A spinning laser scanner stands on top of a floor-cleaning robot. This part shields it from furniture and lets it see all round. Heights are from the top face of the scanner's ears, on its axis.

- Scanner: four ears with 3.2 mm holes on a 41 mm radius, at 45° to the driving direction. Screw bosses in the robot's top end 2 mm above the ears. A fixed collar, 62 mm across, rises 7.5 mm above them.
- Spinning head: 60 mm across, from 8 to 28.5 mm high. Its light leaves 12 mm to one side of the axis and returns 10 mm to the other, between 16.5 and 23.5 mm.
- The part rises through a 70.6 mm hole in the top, between 7.5 and 13.3 mm.
- A trim disc, 64 mm across and 0.46 mm thick, lies on it, flush and protected at its edge.
- Nothing may stand above 40 mm.
- Load: 25 N sideways near the top, when the robot drives under a low shelf.
- Hide as little of the view as possible.
- 60,000 a year.

The view wants no posts and the 25 N push wants thick ones. I use four, each 3 mm wide and about 3.3 mm deep, set at 45° over the ears. Each spans about 5° seen from the axis, but the light passes it askew: as the head turns, a post blocks the outgoing beam over about 7°, and the middle of the returning light over another 7°. The openings between them are 9 mm high, 1 mm more than the light needs above and below. Each post takes about 6.2 N over 9 mm, so 6.2 × 4.5 = 28 N mm bends it, and diagonally that makes about 8 MPa. PC-ABS carries this easily.

It is injection moulded, with four radial slides for the openings, whose roofs and sills lean for release. The wall is about 3.3 mm thick and leaves 1.5 mm round the spinning head. The 1.8 mm roof clears the head by 1.7 mm. A recess 0.5 mm deep and 64.3 mm across takes the trim disc, so its edge can't be caught. Four ears, 2 mm thick, fill the gap between the scanner's ears and the bosses, so the same screws clamp both parts.

CAD program (FreeCAD, mm):

```python
"""Turret guard. z = 0 is the floor; the top face of the scanner's ears, from which the brief measures, is at z = 60."""

import FreeCAD as App
import Part
from FreeCAD import Vector
import math

DRAFT = 0.6
LEAN = math.tan(math.radians(DRAFT))
CLEAR = 3.2
HEIGHT = 92.5
TURRET_R = 35
TURRET_FOOT = 60
SCAN_LOW = 75.5
SCAN_HIGH = 84.5
POST_W = 3
CAP_D = 64
SCANNER_EAR_R = 41
EAR_T = 2
TURRET_WALL = 3.2

ORIGIN = Vector(0, 0, 0)
UP = Vector(0, 0, 1)


def polar(radius, angle, centre=(0, 0)):
    return centre[0] + radius * math.cos(math.radians(angle)), centre[1] + radius * math.sin(math.radians(angle))


def ring(section):
    """Revolves a section (radius, z) about the z axis."""
    points = [Vector(r, 0, z) for r, z in section]
    return Part.Face(Part.makePolygon(points + points[:1])).revolve(ORIGIN, UP, 360)


def scanner_ear():
    """An ear on the +x side, with its screw hole."""
    start, end, r = TURRET_R + 3, SCANNER_EAR_R, 4
    z = TURRET_FOOT
    outline = Part.Wire([
        Part.makeLine(Vector(start, -r, z), Vector(end, -r, z)),
        Part.Arc(Vector(end, -r, z), Vector(end + r, 0, z), Vector(end, r, z)).toShape(),
        Part.makeLine(Vector(end, r, z), Vector(start, r, z)),
        Part.Arc(Vector(start, r, z), Vector(start - r, 0, z), Vector(start, -r, z)).toShape(),
    ])
    ear = Part.Face(outline).extrude(Vector(0, 0, EAR_T))
    return ear.cut(Part.makeCylinder(CLEAR / 2, EAR_T, Vector(SCANNER_EAR_R, 0, z)))


def opening_section(x, r=2):
    """Rounded rectangle across the opening, at a distance x from the axis."""
    side = x - POST_W * 0.707 - r
    low = SCAN_LOW - LEAN * (x - 30) + r
    high = SCAN_HIGH + LEAN * (x - 30) - r
    centres = [(side, high), (-side, high), (-side, low), (side, low)]
    arcs = [[Vector(x, *polar(r, 90 * i + turn, centre)) for turn in (0, 45, 90)] for i, centre in enumerate(centres)]
    edges = []
    for arc, following in zip(arcs, arcs[1:] + arcs[:1]):
        edges += [Part.Arc(*arc).toShape(), Part.makeLine(arc[2], following[0])]
    return Part.Wire(edges)


def scan_opening():
    """One of the four openings between the turret's posts."""
    return Part.makeLoft([opening_section(x) for x in (20, 40)], True, False)


inner = TURRET_R - TURRET_WALL
guard = ring([(inner + 0.2, TURRET_FOOT), (TURRET_R + 0.25, TURRET_FOOT), (TURRET_R - 0.3, HEIGHT - 2), (CAP_D / 2 + 1, HEIGHT), (CAP_D / 2 + 0.15, HEIGHT), (CAP_D / 2 + 0.15, HEIGHT - 0.5), (0, HEIGHT - 0.5),
              (0, HEIGHT - 2.3), (inner - 1.2, HEIGHT - 2.3), (inner - 0.35, HEIGHT - 3.3)])
guard = guard.makeFillet(1.8, [e for e in guard.Edges if isinstance(e.Curve, Part.Circle)
                               and e.Curve.Radius > CAP_D / 2 + 0.5 and e.Curve.Center.z > SCAN_HIGH])

ear = scanner_ear()
guard = guard.fuse([ear.rotated(ORIGIN, UP, a) for a in range(45, 360, 90)]).removeSplitter()

opening = scan_opening()
guard = guard.cut([opening.rotated(ORIGIN, UP, a) for a in range(0, 360, 90)])

result = guard
Part.show(result)
```
